Please design the wheel that takes the motor's drive in a small servo gearbox. Its lower face is z = 0.

- Driver: steel pinion, 9 teeth, module 0.3, 20 degrees, shift +0.4, axis 8.55 mm away, from z = −0.25 to 1.55 mm. Reduction 16:3.
- The wheel is joined to a second pinion on its own axis: 15 teeth, module 0.3, shift +0.5. That pinion's teeth are turned down to 4.9 mm from z = 0 to 1.2 mm; above that they are full, 5.4 mm across. It enters from above.
- Another wheel turns above z = 1.6 mm, and a 6.8 mm shaft stands 11 mm from the axis.

At a stall the tooth force is 20 N and the wheel passes on 0.14 N m. It turns at up to 3,400 rpm in grease. 3,000 a year.

Nine teeth and 16:3 give 48 teeth. A shift of −0.4 balances the pinion's +0.4 at 8.55 mm, and brings the tips to 14.76 mm, 0.22 mm clear of the neighbouring shaft. The teeth are thinned by 0.06 mm for backlash, which matters little this early in the train.

It is a flat disc 1.2 mm thick, as long as the turned-down teeth, so it stops against the full ones and stays 0.4 mm below the next wheel.

The hole is broached with the pinion's own tooth form. The tips grip by 0.015 mm and centre the wheel; the flanks carry the torque, so it cannot slip round. They have 0.03 mm of play for distortion in the quench, filled with retaining compound. A 0.25 mm countersink guides the pinion in.

I use 42CrMo4, hobbed and then hardened through. With 20 N on the teeth, a carburised case is not needed.

The model, in CadQuery:

```python
"""First wheel."""

import math
import cadquery as cq


class Gear:
    def __init__(self, module, teeth, shift, backlash):
        self.module = module
        self.teeth = teeth
        self.shift = shift
        self.backlash = backlash


class Stub:
    def __init__(self, d, length, pilot, press, play):
        self.d = d
        self.length = length
        self.pilot = pilot
        self.press = press
        self.play = play


PRESSURE_ANGLE = 20
FIRST_WHEEL = Gear(0.3, 48, -0.4, 0.06)
FIRST_PINION = Gear(0.3, 15, 0.5, 0)
FIRST_STUB = Stub(4.9, 1.2, 4.3, 0.015, 0.03)
STUB_LEAD = 0.25  # countersink by which a wheel finds its stub


def tip_d(gear):
    return gear.module * (gear.teeth + 2 + 2 * gear.shift)


def polar(radius, angle):
    return radius * math.cos(angle), radius * math.sin(angle)


def half_tooth(gear, radius):
    """Half the angle that a tooth spans at this radius."""
    involute = lambda a: math.tan(a) - a
    pitch, pressure = gear.module * gear.teeth / 2, math.radians(PRESSURE_ANGLE)
    thickness = gear.module * (math.pi / 2 + 2 * gear.shift * math.tan(pressure)) - gear.backlash
    return thickness / (2 * pitch) + involute(pressure) - involute(math.acos(min(1, pitch * math.cos(pressure) / radius)))


def teeth(gear, root=None, tip=None):
    """Involute outline with a tooth on +x, between two diameters."""
    outer = (tip or tip_d(gear)) / 2
    inner = root / 2 if root else tip_d(gear) / 2 - 2.25 * gear.module
    start = max(inner, gear.module * gear.teeth / 2 * math.cos(math.radians(PRESSURE_ANGLE)))
    step = 2 * math.pi / gear.teeth
    flank = lambda r, side, n: polar(r, n * step + side * half_tooth(gear, r))
    outline = cq.Workplane("XY").moveTo(*flank(inner, -1, 0))
    for k in range(gear.teeth):
        if start > inner:
            outline = outline.lineTo(*flank(start, -1, k))
        outline = (
            outline.threePointArc(flank((start + outer) / 2, -1, k), flank(outer, -1, k))
            .threePointArc(polar(outer, k * step), flank(outer, 1, k))
            .threePointArc(flank((start + outer) / 2, 1, k), flank(start, 1, k))
        )
        if start > inner:
            outline = outline.lineTo(*flank(inner, 1, k))
        outline = outline.threePointArc(polar(inner, (k + 0.5) * step), flank(inner, -1, k + 1))
    return outline.close()


def stub_hole(pinion, stub):
    """The toothed hole that a wheel is pressed on by."""
    hole = Gear(pinion.module, pinion.teeth, pinion.shift, -stub.play)
    return teeth(hole, stub.pilot, stub.d - stub.press)


gear = FIRST_WHEEL
pinion = FIRST_PINION
stub = FIRST_STUB

lead = cq.Solid.makeCone(
    stub.pilot / 2, stub.pilot / 2 + STUB_LEAD, STUB_LEAD, pnt=cq.Vector(0, 0, stub.length - STUB_LEAD)
)

wheel = (
    teeth(gear)
    .extrude(stub.length)
    .cut(stub_hole(pinion, stub).extrude(stub.length))
    .cut(cq.Workplane(obj=lead))
)

result = wheel
```
